- A lockable door over the switchgear opening in an air shower's passage wall. It also carries a small control panel.
- Datum: middle of the opening; x away from the hinge, y up.
- Opening: 770 x 240. A lip seal around it reaches 799 x 269.
- Shut, the door's back stands 5 off the wall, on buffers at x 410, y ±100. A switch plunger of 6 presses on it at (411, -60).
- Hinge: 300 long, pin at x -424; its weldable leaf reaches x -404 behind the door.
- Lock: a 22 barrel with two flats 20 apart, at (352, 0).
- Control panel: screws of 2.9 at (±80, ±42); a circuit board of 96 x 78 at (23, 0) and a buzzer of 22 at (-42, -3) pass through.
- M5 points for earth at (-190, 10) and a cable clamp at (-335, 2).
- Two stiffeners, 680 x 50, are bonded behind at y ±85.
- Room: y -160 to 158; x from -421.
- Wiped daily. 300 a year.

Stiffeners and buffers already keep the door straight, so it can be a flat sheet: 1.5 mm 304, laser cut, with no bends to trap dirt.

At 840 x 310 it laps the seal by about 20 all round and covers the switch plunger by 6. It clears what lies below by 5 and above by 3. The corners are rounded to 3.

The lock's hole is 22.5 with flats 20.3 apart, so the barrel cannot turn with the key. The board passes through a 100 x 84 window, with 2 to 3 to spare on each side, and the buzzer through a 24 hole. Only 3 of sheet remains between these two. That is acceptable, as the panel hangs on its four corner screws, in 3.4 holes.

Two 5 mm holes take clinched M5 studs. The passage side then shows no nut or bolt for either of them.

The model, in build123d:

```python
"""Electrics door. It covers the switchgear and carries a control panel."""

from build123d import *

T = 1.5
CLEAR = {3: 3.4, 4: 4.5, 5: 5.5, 6: 6.6, 8: 9}
PANEL_W = 840
PANEL_R = 3
SERVICE_Z = (1695, 2005)
LATCH_X = 352
LATCH_FLATS = 20
DOOR_EARTH_AT = (-190, 10)
DOOR_CLAMP_AT = (-335, 2)
BEZEL_CUTOUT, BEZEL_SCREWS = (100, 84), [(i * 80, j * 42) for i in (-1, 1) for j in (-1, 1)]
STOP_AT = (-42, -3)
DISPLAY_BOARD_X = 23
BUTTON_D = 22
BUTTON_HOLE = 22.5
X, Y, Z = Vector(1, 0, 0), Vector(0, 1, 0), Vector(0, 0, 1)
STANDING = (Align.CENTER, Align.CENTER, Align.MIN)
CUT = Mode.SUBTRACT


def length(span):
    return span[1] - span[0]


def facing(origin, z, x=None):
    """A place whose z axis points along z."""
    return Location(Plane(origin, x_dir=x or (Y if abs(z.X) > 0.5 else X), z_dir=z))


def boss(points, way, d, height, mode=Mode.ADD):
    with Locations(*[facing(p, way) for p in points]):
        Cylinder(d / 2, height, align=STANDING, mode=mode)


def drill(points, way, d, depth):
    boss(points, way, d, depth, CUT)


def plate(width, height, corner=0, window=None, holes=(), d=0):
    """A rectangular outline, with a window in its middle and holes of diameter d."""
    with BuildSketch() as outline:
        RectangleRounded(width, height, corner) if corner else Rectangle(width, height)
        if window:
            RectangleRounded(*window, mode=CUT)
        if holes:
            with Locations(*holes):
                Circle(d / 2, mode=CUT)
    return outline.sketch


def disc(outside, bore=0, holes=(), d=0):
    with BuildSketch() as outline:
        Circle(outside / 2)
        if bore:
            Circle(bore / 2, mode=CUT)
        if holes:
            with Locations(*holes):
                Circle(d / 2, mode=CUT)
    return outline.sketch


def bezel_openings(place):
    """For display board, buzzer and screws, in the sheet behind a bezel."""
    extrude(place * Pos(DISPLAY_BOARD_X, 0) * plate(*BEZEL_CUTOUT, 3), -T, mode=CUT)
    for points, d in (([STOP_AT], BUTTON_D + 2), (BEZEL_SCREWS, CLEAR[3])):
        for at in points:
            extrude(place * Pos(*at) * disc(d), -T, mode=CUT)


def make_service_door():
    with BuildPart() as part:
        extrude(plate(PANEL_W, length(SERVICE_Z), PANEL_R), -T)
        with BuildSketch(Pos(LATCH_X, 0)):  # its flats keep the lock from turning
            Circle(BUTTON_HOLE / 2)
            Rectangle(BUTTON_HOLE + 1, LATCH_FLATS + 0.3, mode=Mode.INTERSECT)
        extrude(amount=-T, mode=CUT)
    return part.part


with BuildPart() as part:
    add(make_service_door())
    bezel_openings(Location())
    drill([(*DOOR_EARTH_AT, 0), (*DOOR_CLAMP_AT, 0)], -Z, 5, T)

result = part.part
```
